- Last gear of a screw jack: it turns the bronze nut and passes the jack's push to a bearing.
- Datum: end face of the nut's flange; distances run away from the nut.
- Nut: flange 38 mm in diameter and 5 mm thick, with four M3 x 12 screws on a 31 mm circle coming through it. The gear must be centred on it.
- Screw: 14 mm, slides through the middle.
- Bearing: 20 x 32 x 7 mm, inner ring from 12 to 19 mm, outer ring fixed.
- Driving pinion: steel, 17 teeth of module 0.8, from -3 to 10 mm, axis 35.6 mm away.
- Peak load: 800 N along the axis and about 1.0 N m, at 168 rpm, both ways.
- Duty 10 hours a day; 200 a year.

Gear, bearing journal and nut seat must run on one axis, so I make them one piece. It is turned from a sawn disc and then hobbed. The axis distance calls for 2 x 35.6 / 0.8 = 89 teeth in all, which leaves 72 here.

C45 steel suits the steel pinion, and the load is light: 1.0 N m at 28.8 mm is 35 N on the teeth. They are 11 mm wide, 1 mm inside the pinion at each end.

A recess 38.04 mm wide and 2 mm deep centres the nut's flange. The four M3 holes are tapped through the 9 mm behind it, and the screws reach 7 mm in.

On the other side a 23.5 mm hub ends at the bearing. It carries the 800 N into the inner ring only. The journal is 20.01 mm, for a light press, and 7 mm long. A 15 mm bore clears the screw by 0.5 mm all round.

The part in build123d (millimetres):

```python
"""Nut gear. z runs away from the nut, from the gear's face on the nut's side; the brief's datum, the end face of the nut's flange, is at z = 2."""

from math import acos, cos, degrees, pi, radians, sin, tan
from build123d import *

B6804 = (20, 32, 7)
TIGHT = 0.01
MOTOR_PLATE_X, MOTOR_PLATE_T = -155, 10
REAR_X = -110
GEAR_X = MOTOR_PLATE_X + MOTOR_PLATE_T
STAGE_2 = (0.8, 17, 72)
BACKLASH = 0.05
NUT_L = 30
NUT_FLANGE_D = 38
NUT_PCD = 31
NUT_X = GEAR_X - B6804[2]
NUT_GEAR_X, NUT_GEAR_W, HUB_D = NUT_X + NUT_L - 2, 11, 23.5


def polar(r, angle, centre=(0, 0)):
    return (centre[0] + r * cos(radians(angle)), centre[1] + r * sin(radians(angle)))


NUT_SCREWS = [polar(NUT_PCD / 2, 90 * k) for k in range(4)]


def outline(points, plane=Plane.XY):
    """A polygon; a third number rounds that corner."""
    corners = [p[:2] for p in points]
    if sum(a[0] * b[1] - b[0] * a[1] for a, b in zip(corners, corners[1:] + corners[:1])) < 0:
        corners.reverse()
    with BuildSketch(plane) as sketch:
        Polygon(*corners, align=None)
        for x, y, radius in (p for p in points if len(p) > 2):
            fillet(sketch.vertices().sort_by_distance((x, y, 0))[0], radius)
    return sketch.sketch


def half_section(outside, inside=None):
    """For a revolve about z: (radius, z) along the outside and along the bore, both in the same direction."""
    inside = inside or [(0, outside[0][1]), (0, outside[-1][1])]
    return outline(outside + inside[::-1], Plane.XZ)


def gear_outline(module, teeth, z=0):
    """Involute teeth of 20 degrees, the first one on the x axis."""
    pitch = module * teeth / 2
    base, root, tip = pitch * cos(radians(20)), pitch - 1.25 * module, pitch + module
    involute = lambda r: tan(acos(min(base / r, 1))) - acos(min(base / r, 1))
    half = lambda r: degrees((pi * module / 2 - BACKLASH) / (2 * pitch) + involute(pitch) - involute(r))
    low, edges = max(base, root), []
    for k in range(teeth):
        a, step = 360 * k / teeth, 360 / teeth
        for s in (-1, 1):
            edges.append(Edge.make_three_point_arc(*[polar(r, a + s * half(r)) for r in (low, (low + tip) / 2, tip)]))
            if low > root:
                edges.append(Edge.make_line(polar(root, a + s * half(low)), polar(low, a + s * half(low))))
        edges.append(Edge.make_line(polar(tip, a - half(tip)), polar(tip, a + half(tip))))
        edges.append(Edge.make_line(polar(root, a + half(low)), polar(root, a + step - half(low))))
    return Pos(0, 0, z) * Face(Wire.combine(edges)[0])


def plain_bore(d, length):
    return [(d / 2, 0), (d / 2, length)]


tip_r = lambda module, teeth: module * (teeth / 2 + 1)
NUT_HUB, NUT_GEAR_L, NUT_JOURNAL = REAR_X - NUT_GEAR_X, REAR_X + B6804[2] - NUT_GEAR_X, (B6804[0] + TIGHT) / 2
NUT_GEAR = plain_bore(2 * tip_r(STAGE_2[0], STAGE_2[2]), NUT_GEAR_W) + [
    (HUB_D / 2, NUT_GEAR_W), (HUB_D / 2, NUT_HUB), (NUT_JOURNAL, NUT_HUB), (NUT_JOURNAL, NUT_GEAR_L - 0.4), (NUT_JOURNAL - 0.4, NUT_GEAR_L)]
NUT_GEAR_BORE = [(NUT_FLANGE_D / 2 + 0.32, 0), (NUT_FLANGE_D / 2 + 0.02, 0.3), (NUT_FLANGE_D / 2 + 0.02, 2), (7.5, 2), (7.5, NUT_GEAR_L)]

with BuildPart() as part:
    extrude(gear_outline(STAGE_2[0], STAGE_2[2]), NUT_GEAR_W, dir=(0, 0, 1))
    revolve(half_section(NUT_GEAR[2:]), Axis.Z)
    revolve(half_section(NUT_GEAR_BORE), Axis.Z, mode=Mode.SUBTRACT)
    with Locations(*NUT_SCREWS):
        Hole(1.5)

result = part.part
```
